This housing joins a motor, a worm and a pivot in the root of each digit of a prosthetic hand, and swings with the digit round a fixed block. From the pivot (a 2.5 mm pin in two flanged bushes, 3.5 mm outside), the worm's axis crosses 11 mm below; the worm is 8.2 mm across, with a bush of 8 × 3 mm and a 2.5 × 3 mm thrust roller at one end and an M9 × 0.5 cap at the other. The gearmotor, 10 mm across with an M8 × 0.5 nose, stands upright 13.5 mm behind the pivot with its face 4 mm below it, and drives the worm through gears in bores of 7 mm (worm) and 7.5 mm (motor). The block's head is 8.4 mm wide, its pocket is 12.5 mm wide with its floor 19.6 mm below the pivot, and in a finger a ledge on it, 1 mm below the pivot, ends the 90° stroke, which starts bent 10° from the block's line (the thumb's stroke is 60°, and its ledge is turned to suit); the digit's shell is held by two M1.6 screws 8.4 mm apart, 7.4 mm above the pivot. On the thumb, two more M1.6 screws, one from each side, hold a fairing 7 mm behind the pivot and level with it. The pivot carries up to 1,200 N, and 1,000 housings are needed a year.

Worm and motor meet at a right angle and must stay in mesh under load, so one block of metal holds both. I mill it from 7075-T6. It is 12 mm wide for the pocket, which leaves about 1 mm of wall beside the motor.

The worm's bore starts at the nose with the cap's thread and gets smaller with every step, down to the thrust roller's seat. Everything in it is cut and fitted from one side. The motor's bore does the same from above, through the M8 thread to the gear's room.

Two lugs, 8.6 mm apart and 1.7 mm thick, straddle the head. Each takes 600 N, and 1.25 mm of metal round the bush gives 600 / (2 × 1.25 × 1.7) = 140 MPa. Their heels land flat on the ledge 2° past the stroke's end.

The fixed wheel reaches the worm through the open jaw, 8.5 mm in radius, and a slot of 4.9 mm clears the wheel behind the pivot. Two small towers in front of the motor carry the shell's M1.6 threads. The thumb fairing's are in a cross hole below them, which every housing gets, so that one part fits all five digits. The lower edges are rounded so that the housing can swing in its pocket.

The model, in build123d:

```python
"""Gear housing."""

import math
from build123d import *

MODULE = 0.6
TEETH = 25
WORM_D = 7
WHEEL_W = 4.5
WHEEL_R = MODULE * TEETH / 2
CENTRES = WHEEL_R + WORM_D / 2
JOURNAL = 5.2  # from the worm's middle to its collar's face and to the cap
WORM_BEARING, BEARING_FLOAT = (3, 8, 3), 0.1  # bore, outside, width of the worm's bronze bush; a finger's static limit puts 400 N on it, 45 MPa
THRUST_PAD = (2.5, 3)
CAP_D, CAP_L, FINE = 9, 2.6, 0.5  # M9 x 0.5
NOSE = JOURNAL + CAP_L
BEVEL_ROOM, BEVEL_SHORT = 7, 1.7  # bore round the worm's gear; both bores end this far short of the apex
MOTOR_Y, MOTOR_D, MOTOR_NOSE_D, MOTOR_NOSE_L = 13.5, 10, 8, 1.8
MOTOR_RISE = 7  # from the apex to the gearhead's face
MOTOR_Z = MOTOR_RISE - CENTRES
OPEN = 10
TRAVEL = 90
OVERRUN = 2
PIVOT_BUSH_D = 3.5
SNUG = 0.05
LEDGE = (-6, -1)
HOUSING_W, HOUSING_BACK, HOUSING_FLOOR, HOUSING_HEEL, HOUSING_EDGE = 12, 19.5, -16.5, 10, 5
LUG_R = 3
JAW_R = 8.5
LUG_GAP = 8.6
NOSE_ROUND = -4
HEEL = (-3.8, -4.7)  # between these y the lugs' heels land flat on the ledge of a closed digit
TOWER_Y, TOWER_TOP = (5.4, 8.5), 9.2
CLAMP_SCREW_X = 4.2
CLAMP_SCREW_Z = 7.4
BULB_SCREW = (7, 0)
CUT = Mode.SUBTRACT
X, Y, Z = Vector(1, 0, 0), Vector(0, 1, 0), Vector(0, 0, 1)
SIDES = (-1, 1)


def polar(r, degrees, about=(0, 0)):
    return about[0] + r * math.cos(math.radians(degrees)), about[1] + r * math.sin(math.radians(degrees))


def turned(at, degrees):
    return polar(math.hypot(*at), math.degrees(math.atan2(at[1], at[0])) + degrees)


def across(y):
    """The sketch plane at y with x to the right and z up; it extrudes toward the palm."""
    return Plane.XZ.offset(-y)


def figure(*corners):
    """A face with these corners; a third number rounds the corner."""
    points, ends, edges = [Vector(c[0], c[1]) for c in corners], [], []
    for k, (p, c) in enumerate(zip(points, corners)):
        a, b = (points[k - 1] - p).normalized(), (points[(k + 1) % len(points)] - p).normalized()
        if len(c) > 2:
            half = math.acos(a.dot(b)) / 2
            reach = c[2] / math.tan(half)
            ends.append((p + a * reach, p + (a + b).normalized() * c[2] * (1 / math.sin(half) - 1), p + b * reach))
        else:
            ends.append((p,))
    for here, after in zip(ends, ends[1:] + ends[:1]):
        if len(here) > 1:
            edges.append(Edge.make_three_point_arc(*here))
        if (after[0] - here[-1]).length > 1e-6:
            edges.append(Edge.make_line(here[-1], after[0]))
    return Face(Wire(edges))


def outline(*corners, mode=Mode.ADD):
    add(figure(*corners), mode=mode)


def window(a, b, radius=0, mode=Mode.ADD):
    """A rectangle in the sketch between two pairs of limits."""
    outline(*[(u, v, radius) if radius else (u, v) for u, v in ((a[0], b[0]), (a[1], b[0]), (a[1], b[1]), (a[0], b[1]))], mode=mode)


def both(width, middle=0):
    return middle - width / 2, middle + width / 2


def slab(xs, ys, zs, mode=Mode.ADD):
    add(Solid.make_box(*(abs(b - a) for a, b in (xs, ys, zs)), Plane((min(xs), min(ys), min(zs)))), mode=mode)


def bore(at, along, steps, mode=CUT):
    """A stepped round feature from a point along a direction: (diameter, depth) in turn."""
    corners = [(0, steps[0][1]), *[(d / 2, z) for d, z in steps if d], (0, steps[-1][1])]
    add(Plane(Vector(at), z_dir=along) * Solid.revolve(Plane.XZ * figure(*corners), 360, Axis.Z), mode=mode)


def hole(at, along, d, depth, lead=0):
    bore(at, along, [(d + 2 * lead, 0), (d, lead), (d, depth)] if lead else [(d, 0), (d, depth)])


def cross_hole(y, z, d, width=40, lead=0):
    half = width / 2
    bore((0, y, z), X, [(d + 2 * lead, -half), (d, lead - half), (d, half - lead), (d + 2 * lead, half)] if lead else [(d, -half), (d, half)])


def drive_bores(middle, toward, seat):
    """The worm's stepped bore and, square to it, the gearmotor's thread and seat."""
    (_, outside, width), (pad, pad_l), mouth, floor = WORM_BEARING, THRUST_PAD, NOSE + JOURNAL, NOSE + MOTOR_Y - BEVEL_SHORT
    bore(Vector(middle) - toward * NOSE, toward,
         [(CAP_D, 0), (CAP_D, CAP_L + 1), (CAP_D - FINE, CAP_L + 1), (CAP_D - FINE, mouth - 0.25), (outside, mouth - 0.1), (outside, mouth + width + BEARING_FLOAT),
          (BEVEL_ROOM, mouth + width + BEARING_FLOAT), (BEVEL_ROOM, floor), (pad + SNUG, floor), (pad + SNUG, floor + pad_l)])
    bore(Vector(middle) + toward * MOTOR_Y + Z * MOTOR_RISE, -Z,
         [(MOTOR_D + 0.65, -seat), (MOTOR_D + 0.05, 0.3 - seat), (MOTOR_D + 0.05, 0), (MOTOR_NOSE_D, 0), (MOTOR_NOSE_D, MOTOR_NOSE_L + 1),
          (MOTOR_NOSE_D - FINE, MOTOR_NOSE_L + 1), (MOTOR_NOSE_D - FINE, MOTOR_RISE - BEVEL_SHORT)])


top = -2 * CENTRES - HOUSING_FLOOR
with BuildPart() as housing:
    with BuildSketch(Plane.YZ):
        outline((-NOSE, HOUSING_FLOOR), (HOUSING_BACK, HOUSING_FLOOR, HOUSING_HEEL), (HOUSING_BACK, LUG_R), (-NOSE, LUG_R))
    extrude(amount=HOUSING_W / 2, both=True)
    fillet([e for e in housing.edges() if abs(e.center().X) > 1 and e.center().Y > 0 and e.center().Z < 0], HOUSING_EDGE)
    with BuildSketch(Plane.YZ):  # jaw round the block's head
        Circle(JAW_R)
        window((-NOSE - 1, 0), (top, TOWER_TOP))
        window((0, JAW_R + 1), (-LUG_R, TOWER_TOP), mode=CUT)
        Circle(LUG_R, mode=CUT)
        window((0, JAW_R - 0.1), (-LUG_R - 3.2, -LUG_R), 1.6)
    extrude(amount=HOUSING_W, both=True, mode=CUT)
    with BuildSketch(across(NOSE_ROUND)):  # the nose is round on top too
        window(both(20), (-CENTRES, -4))
        window(both(HOUSING_W), (HOUSING_FLOOR, top), HOUSING_EDGE, CUT)
    extrude(amount=NOSE, mode=CUT)
    with BuildSketch(Plane.YZ) as heel:  # the closing stop
        root, toe = (turned((y, LEDGE[1]), -OPEN - TRAVEL - OVERRUN) for y in (0, HEEL[1]))
        Circle(LUG_R)
        outline(root, (3.5, 0), (3.5, LUG_R), (1.2, toe[1]), toe)
        fillet(heel.vertices().sort_by_distance((0, LUG_R))[0], 1.35)
    extrude(amount=HOUSING_W / 2, both=True)
    slab(both(HOUSING_W), TOWER_Y, (LUG_R, TOWER_TOP))  # towers for the clamp screws
    slab(both(LUG_GAP), (-LUG_R, TOWER_Y[0]), (-LUG_R - 0.5, TOWER_TOP), CUT)
    slab(both(WHEEL_W + 0.4), (0, MOTOR_Y), (MOTOR_Z, TOWER_TOP), CUT)
    drive_bores((0, 0, -CENTRES), Y, LUG_R - MOTOR_Z)
    cross_hole(0, 0, PIVOT_BUSH_D, HOUSING_W, 0.3)
    cross_hole(*BULB_SCREW, 1.6)
    for s in SIDES:
        hole((s * CLAMP_SCREW_X, TOWER_Y[0], CLAMP_SCREW_Z), Y, 1.6, 5)

result = housing.part
```
